- Needed: 60 a year, one for each glue dispensing robot.
- Job: give one sensor pulse per turn of a work spindle, as its angle reference. The spindle turns endlessly at up to 60 rpm.
- Datum: the spindle's axis and the rear face of a 34 mm hub on it.
- The flag lies on that rear face. A 15 mm shaft passes through it, and a 20 mm shoulder on the shaft bears on it from behind.
- The hub has M3 threads on a 26 mm circle, at 45°, 135°, 225° and 315°. The pulse is wanted with the 180° direction at the sensor.
- The sensor's slot is 5 mm wide along the axis, centred 0.5 mm behind the hub's face. It opens toward the shaft at 21 mm radius, and its floor is at 30 mm.
- Indoors, with occasional glue drips.

The slot is centred half a millimetre behind the hub's face, so a flat 1 mm sheet on that face runs in its middle, with 2 mm free on each side. No bend is needed. The flag is laser cut from DC01 steel, tumbled and zinc plated.

The body is a 34 mm disc, the same size as the hub. Its edge at 17 mm radius passes 4 mm inside the sensor. Only one tongue, 6 mm wide, goes further: to 27 mm radius, which is 6 mm into the slot and 3 mm short of its floor. That gives one pulse a turn, about 14° wide, and the controller can take either edge as the reference.

The 16 mm bore clears the shaft and still leaves a 2 mm ring under the 20 mm shoulder, so the disc is clamped flat round its middle. Two 3.4 mm holes, at 45° and 225°, hold its angle to the hub; two screws are enough for a part that carries no load. The holes also meet the hub's threads a quarter or half turn out, so the tongue must be pointed to the hub's 180° direction before the screws go in.

CAD program (FreeCAD, mm):

```python
"""Index flag. The hub's rear face is at z = 1; the shaft's shoulder bears on the side at z = 0."""

import math
import FreeCAD as App
import Part
from FreeCAD import Vector

FLAG_T = 1
SPINDLE_D = 15
HUB_D = 34
HUB_PCD = 26
INDEX_X = -21


def across(width, middle=0):
    return middle - width / 2, middle + width / 2


def ring(pcd, count, start=45):
    turns = [math.radians(start + 360 * k / count) for k in range(count)]
    return [(pcd / 2 * math.cos(t), pcd / 2 * math.sin(t)) for t in turns]


def block(xs, ys, zs):
    return Part.makeBox(xs[1] - xs[0], ys[1] - ys[0], zs[1] - zs[0], Vector(xs[0], ys[0], zs[0]))


def boss(d, span, spot=(0, 0)):
    return Part.makeCylinder(d / 2, span[1] - span[0], Vector(spot[0], spot[1], span[0]))


flag = boss(HUB_D, (0, FLAG_T))
flag = flag.fuse(block((INDEX_X - 6, 0), across(6), (0, FLAG_T))).removeSplitter()
flag = flag.cut(boss(SPINDLE_D + 1, (0, FLAG_T)))
for spot in ring(HUB_PCD, 2):
    flag = flag.cut(boss(3.4, (0, FLAG_T), spot))

result = flag
Part.show(result)
```
